An aileron on a foam wing needs a hinge that is light, free of play and cheap to fit.

- Wing and aileron meet at a groove along their flat underside, 290 mm long and 1.5 mm wide at the surface. It opens upward as a V.
- The hinge line runs along the middle of the groove, on the underside.
- The aileron swings 20° each way, many thousands of times.
- A control horn's base is glued to the aileron from 7 mm behind the hinge line.
- The pushrod can pull with 7 N.
- The hinge must add almost no thickness to the surface in the airflow.
- Dry weather, sun, some grass.
- Yearly need: 6,000.

A bent film has no play and no pin, so the hinge is one strip of PET film glued across the groove on the underside. It is cut on a steel-rule die.

The film is 0.05 mm thick. Bent by 20° over the 1.5 mm gap, its radius is 1.5 / 0.35 = 4.3 mm, and the strain at its surface 0.025 / 4.3 = 0.6 %, low enough for many cycles. Even if the rod's 7 N all pulled on the film, it would see 7 / (278 × 0.05) = 0.5 MPa.

The strip is 12 mm wide. That leaves 5.25 mm of glued width on each side of the groove and ends 1 mm short of the horn's base. At 278 mm it stops 6 mm before each end of the groove. Its corners are rounded to 2 mm, so that they don't start to peel.

The part in FreeCAD (millimetres):

```python
"""Aileron hinge."""

from math import radians, tan

import FreeCAD as App
import Part
from FreeCAD import Vector

WING_Y, BREAK_Y, WING_TE_Z, INCIDENCE, DIHEDRAL = 37.2, 200, -9, 4, 3.2
WING = [(WING_Y, 234, 390, 17, 0), (BREAK_Y, 237, 389, 17, 0), (494, 268, 381, 13, 0)]
AILERON_HINGE = ((362, 202), (351, 491))
FILM_W, FILM_T = 12, 0.05


def wing_base(x, y):
    """The height of the wing's flat underside."""
    return WING_TE_Z + (WING[0][2] - x) * tan(radians(INCIDENCE)) + max(abs(y) - BREAK_Y, 0) * tan(radians(DIHEDRAL))


a, b = (Vector(x, y, wing_base(x, y)) for x, y in AILERON_HINGE)
span = (b - a).Length
film_l = round(span) - 12

film = Part.makeBox(FILM_W, film_l, FILM_T, Vector(-FILM_W / 2, -film_l / 2, 0))
corners = [e for e in film.Edges if e.BoundBox.ZLength > FILM_T / 2]
film = film.makeFillet(2, corners)

result = film
Part.show(result)
```
